A patient's leg rests in a shell that hangs on fabric belts. Each belt passes over a table and is gripped there by a lever that a nurse works with one finger.

Datum: the lever's pivot, a 3 mm steel pin.
- The table lies 6.3 mm below the pivot. The belt on it is 1.5 mm thick and 25 mm wide.
- Two ears hold the pin, 30 mm apart inside.
- The shut lever points outboard. The clamp's edge is 30 mm from the pivot, and the lever may reach 45 mm.
- The belt pulls inboard with up to 150 N and must not creep.
- Open, the lever must let the belt run free.
- Make 12,000 a year.

At 12,000 a year the lever is moulded, in PA6 with 30 % glass, so that its teeth and thin flap stay stiff.

The belt's top is 4.8 mm below the pivot. Three teeth reach 5.5 mm down and bite 0.7 mm into the fabric. The belt pulls inboard beneath the pivot, which turns the last tooth deeper in and presses the flap shut: more load gives more grip.

The cam's inboard side is only 4.3 mm from the pivot. With the lever raised, that side faces the belt and leaves 0.5 mm free. Between the two positions a rounded corner squeezes the belt, so the lever snaps past its dead centre.

The flap is 38 mm long, 8 mm past the clamp's edge, for a fingertip. It is 29.6 mm wide between the ears, with large rounded corners, and turns on a 3.1 mm bore.

The model, in build123d:

```python
"""Belt lever. Its teeth bite 0.7 into the belt, whose pull turns the last of them deeper in."""

from math import radians, tan
from build123d import *

CLAMP_L = 38
CLAMP_EAR = 4
LEVER_PIN_D = 3
BELT_LEVER_L = 38
CAM_ROOT = 4.9
CAM_TIP = 5.5
CAM_TEETH = (-0.8, 0.6, 2)
CAM_PITCH = 1.4
BASE = (Align.CENTER, Align.CENTER, Align.MIN)
Y = Vector(0, 1, 0)
CUT = Mode.SUBTRACT


def rod(start, toward, d, length, mode=Mode.ADD, draft=0):
    """A round bar or hole; with draft it narrows away from its start."""
    with Locations(Plane(start, z_dir=toward)):
        if draft:
            Cone(d / 2, d / 2 - length * tan(radians(draft)), length, align=BASE, mode=mode)
        else:
            Cylinder(d / 2, length, align=BASE, mode=mode)


def outline(corners, plane=Plane.XY):
    """A sketch through corners (u, v) or (u, v, radius)."""
    with BuildSketch(plane) as sketch:
        Polygon(*[c[:2] for c in corners], align=None)
        for u, v, *radius in corners:
            if radius:
                fillet(sketch.vertices().sort_by_distance((u, v, 0))[0], radius[0])
    return sketch.sketch


def cam_lever(side, width, reach, bore):
    """A flap toward +x on a cam about y. Shut, the cam has passed its dead centre and bears at -z."""
    extrude(outline(side, Plane.XZ), width / 2, both=True, taper=0.6)
    plan = [(-8, -width / 2 - 0.5), (reach, -width / 2 - 0.5, 0.45 * width), (reach, width / 2 + 0.5, 0.45 * width), (-8, width / 2 + 0.5)]
    extrude(outline(plan), 10, both=True, mode=Mode.INTERSECT)
    rod((0, -width, 0), Y, bore, 2 * width, CUT)


teeth = [corner for x in CAM_TEETH for corner in ((x - 0.15, -CAM_TIP), (x + 0.15, -CAM_TIP), (x + CAM_PITCH / 2, -CAM_ROOT))]
cam = [(-4.3, 3.9, 4), (-4.3, -CAM_ROOT, 2.5), (CAM_TEETH[0] - CAM_PITCH / 2, -CAM_ROOT), *teeth, (4.3, -CAM_ROOT, 1.3), (4.3, 0.3, 1.5)]
with BuildPart() as piece:
    cam_lever([*cam, (BELT_LEVER_L + 1, -1), (BELT_LEVER_L + 1, 2.2)], CLAMP_L - 2 * CLAMP_EAR - 0.4, BELT_LEVER_L, LEVER_PIN_D + 0.1)

result = piece.part
```
